- One wheel design serves as both drive wheel and idler in a small tracked robot; 8,000 a year.
- Datum: wheel axis and mid-width.
- Track: eight links, 24.8 mm between pins, close round the wheel. Their inner faces lie at radius 28.2 mm. Ribs every 4.09° stand up to 0.5 mm inward, 0.5 mm wide at the tip, with 19° flanks. Guide horns leave a 9.8 mm gap for the rim.
- As drive wheel: centred on a 7.95 mm spigot and held by four M4 screws on a 16 mm circle.
- As idler: takes a pressed-in bush of 8.04 mm.
- Later reuse in construction sets: 8 mm shafts, M4 screws on an 8 mm grid out to 24 mm from the axis.
- Loads: 0.6 N m at stall, 39 N radial.
- Dust and grit; handled by pupils.

Every feature except the finished bore and its chamfers runs straight through the width, so the wheel is a slice of an extrusion. 6063-T6 suits a profile this fine, and 8,000 slices a year pay for the die.

Ribs every 4.09° call for 88 grooves. They are 0.65 mm deep, which leaves 0.15 mm under the tallest rib, and wide enough for 0.4 mm of play, so the teeth need no machining. The rim is about 1.95 mm thick between the spokes.

Each of the four spokes has three 4.5 mm screw ports at 8, 16 and 24 mm. They open into the window beside them, so the die needs one core for each window and no thin pin for each hole. The mouths are under 3 mm, so an M4 screw cannot slip out sideways.

A 9 mm width leaves 0.4 mm to the horns on each side. The bore is cut to 8 H7 after extrusion, to centre on the spigot and grip the bush.

The part in build123d (millimetres):

```python
"""Wheel."""

from math import acos, atan2, cos, degrees, radians, sin, sqrt
from build123d import *

M4_CLEAR = 4.5
MXL_PITCH, MXL_PITCH_LINE = 2.032, 0.254
TEETH = 88
WHEEL_W, WHEEL_BORE = 9, 8
GROOVE_DEPTH, GROOVE_TOP, GROOVE_FLOOR = 0.65, 1.25, 0.8
RIM_R = 25.6
PORT_GRID, PORT_COUNT, PORT_MOUTH = 8, 3, 42  # mouth: degrees to each lip
SPOKE_W, NOTCH_R, WINDOW_R = 7.2, 0.9, 3
SPOKES = 4
BUSH_CHAMFER = 0.3
TOOTH_ANGLE = 360 / TEETH
WHEEL_R = MXL_PITCH / radians(TOOTH_ANGLE) - MXL_PITCH_LINE


def polar(radius, angle, centre=(0, 0)):
    return Vector(centre) + Vector(radius * cos(radians(angle)), radius * sin(radians(angle)))


def bearing(a, b):
    """Direction from a to b, in degrees."""
    return degrees(atan2(b.Y - a.Y, b.X - a.X))


def knee(a, reach_a, b, reach_b):
    """The point at these distances from a and b, on the right of the line from a to b."""
    span = (b - a).length
    return polar(reach_a, bearing(a, b) - degrees(acos((reach_a**2 + span**2 - reach_b**2) / (2 * reach_a * span))), a)


def wheel_window():
    """The opening between the ports of the spoke along x and the back of the spoke along y."""
    port_r, ring_r = M4_CLEAR / 2, SPOKE_W / 2
    lip_r, lip_at = (ring_r - port_r) / 2, (ring_r + port_r) / 2
    inner, outer = 90 + PORT_MOUTH, 90 - PORT_MOUTH
    notch = degrees(acos(PORT_GRID / 2 / (ring_r + NOTCH_R)))
    ports = [Vector(PORT_GRID * (k + 1), 0) for k in range(PORT_COUNT)]
    lip = polar(lip_at, inner, ports[0])
    hub = Vector(ring_r + WINDOW_R, lip.Y + sqrt((WINDOW_R + lip_r) ** 2 - (ring_r + WINDOW_R - lip.X) ** 2))
    corner = Vector(hub.X, sqrt((RIM_R - WINDOW_R) ** 2 - hub.X**2))
    on_lip, on_rim = polar(lip_r, bearing(lip, hub), lip), corner.normalized() * RIM_R
    run_out = knee(ports[-1], port_r, Vector(), RIM_R)
    with BuildSketch() as window:
        with BuildLine():
            RadiusArc((ring_r, hub.Y), on_lip, -WINDOW_R)
            RadiusArc(on_lip, polar(port_r, inner, ports[0]), lip_r)
            for port, beyond in zip(ports, ports[1:]):
                ThreePointArc(polar(port_r, inner, port), polar(port_r, -90, port), polar(port_r, outer, port))
                ThreePointArc(polar(port_r, outer, port), polar(lip_r, outer + 90, polar(lip_at, outer, port)), polar(ring_r, outer, port))
                RadiusArc(polar(ring_r, outer, port), polar(ring_r, notch, port), ring_r)
                RadiusArc(polar(ring_r, notch, port), polar(ring_r, 180 - notch, beyond), -NOTCH_R)
                RadiusArc(polar(ring_r, 180 - notch, beyond), polar(ring_r, inner, beyond), ring_r)
                ThreePointArc(polar(ring_r, inner, beyond), polar(lip_r, inner - 90, polar(lip_at, inner, beyond)), polar(port_r, inner, beyond))
            ThreePointArc(polar(port_r, inner, ports[-1]), polar(port_r, -90, ports[-1]), run_out)
            RadiusArc(run_out, on_rim, -RIM_R)
            RadiusArc(on_rim, (ring_r, corner.Y), -WINDOW_R)
            Line((ring_r, corner.Y), (ring_r, hub.Y))
        make_face()
    return window.sketch


def wheel_section(bore):
    with BuildSketch() as section:
        Circle(WHEEL_R)
        with PolarLocations(WHEEL_R - GROOVE_DEPTH, TEETH):
            Polygon((0, GROOVE_FLOOR / 2), (0, -GROOVE_FLOOR / 2), (GROOVE_DEPTH, -GROOVE_TOP / 2), (GROOVE_DEPTH, GROOVE_TOP / 2), align=None, mode=Mode.SUBTRACT)
        with PolarLocations(0, SPOKES):
            add(wheel_window(), mode=Mode.SUBTRACT)
        Circle(bore / 2, mode=Mode.SUBTRACT)
    return section.sketch


with BuildPart() as wheel:
    extrude(wheel_section(WHEEL_BORE), amount=WHEEL_W / 2, both=True)
    chamfer(wheel.edges().filter_by(GeomType.CIRCLE).filter_by(lambda e: abs(e.radius - WHEEL_BORE / 2) < 0.01), BUSH_CHAMFER)

result = wheel.part
```
